The tail end of a belt-driven slide needs a plate that closes its housing and takes the belt's tension. Measure from the plate's centre, y across and z up.

The housing's end is 98 wide and 73 high, with four M5 threads at (±36, ±30). A channel 40.3 mm wide runs down its middle, so the plate is supported mainly outside that. In the channel slides a yoke with the belt's idler. Two M6 cap screws with 12 mm washers, at (0, ±28), pass through the plate and pull the yoke towards it. Each carries 1,100 N at rest and about 1,450 N while driving.

Screw heads must stay below the outer face, and the fitter turns the tension screws from outside. The whole slide has a mass limit, so don't waste metal. 400 a year.

The tension screws press the plate against the housing, so the four M5 only hold it in place. The plate itself works as a beam across the 40.3 mm channel.

It is milled from 6061-T6, 98 x 73 x 15 mm. Counterbores of 14 x 9 mm hide the M6 heads and washers, 7.6 mm high together, and leave 6 mm under them. At that section, counting only the 5.5 mm of full-depth metal beside the counterbore, 1,450 × 40.3 / 4 = 14,600 Nmm gives about 71 MPa. That is low for this alloy.

Between the two screws the plate carries little. A recess of 80 x 34 mm, 11 deep, is milled there from inside. It leaves a 4 mm skin and saves about 80 g. The M5 heads sink 7 mm.

The model, in CadQuery:

```python
"""Idler end plate."""

import cadquery as cq

BELT_Z = 37
RELIEF = 0.5  # the housing stands clear of the surface that the slide is mounted on
EDGE = 0.5
HOUSING_W = 98
IDLER_H = 2 * (BELT_Z - RELIEF)
IDLER_END_T = 15
IDLER_SCREW_Z = 6.5
END_SCREW_Y = 36
END_SUNK = 7
TENSION_Z, TENSION_SINK_D, TENSION_SUNK = 28, 14, 9
END_SKIN, END_RECESS_SIZE = 4, (80, 34, 9)  # inside the end plates
CLEARANCE = {3: 3.4, 4: 4.5, 5: 5.5, 6: 6.6}
COUNTERBORE = {3: 6, 4: 8, 5: 9.5, 6: 11}

recess_w, recess_h, recess_r = END_RECESS_SIZE
END_RECESS = cq.Sketch().rect(recess_w, recess_h).vertices().fillet(recess_r)

plate = (
    cq.Workplane("YZ")
    .rect(HOUSING_W, IDLER_H)
    .extrude(IDLER_END_T)
    .edges("|X")
    .fillet(1)
    .faces("<X or >X")
    .edges()
    .chamfer(EDGE)
)

plate = (
    plate.faces("<X")
    .workplane(origin=(0, 0, 0))
    .placeSketch(END_RECESS)
    .cutBlind(-(IDLER_END_T - END_SKIN))
)

# corners
plate = (
    plate.faces(">X")
    .workplane(origin=(0, 0, 0))
    .rarray(2 * END_SCREW_Y, IDLER_H - 2 * IDLER_SCREW_Z, 2, 2)
    .cboreHole(CLEARANCE[5], COUNTERBORE[5], END_SUNK)
)

# tension
plate = (
    plate.faces(">X")
    .workplane(origin=(0, 0, 0))
    .pushPoints([(0, -TENSION_Z), (0, TENSION_Z)])
    .cboreHole(CLEARANCE[6], TENSION_SINK_D, TENSION_SUNK)
)

result = plate
```
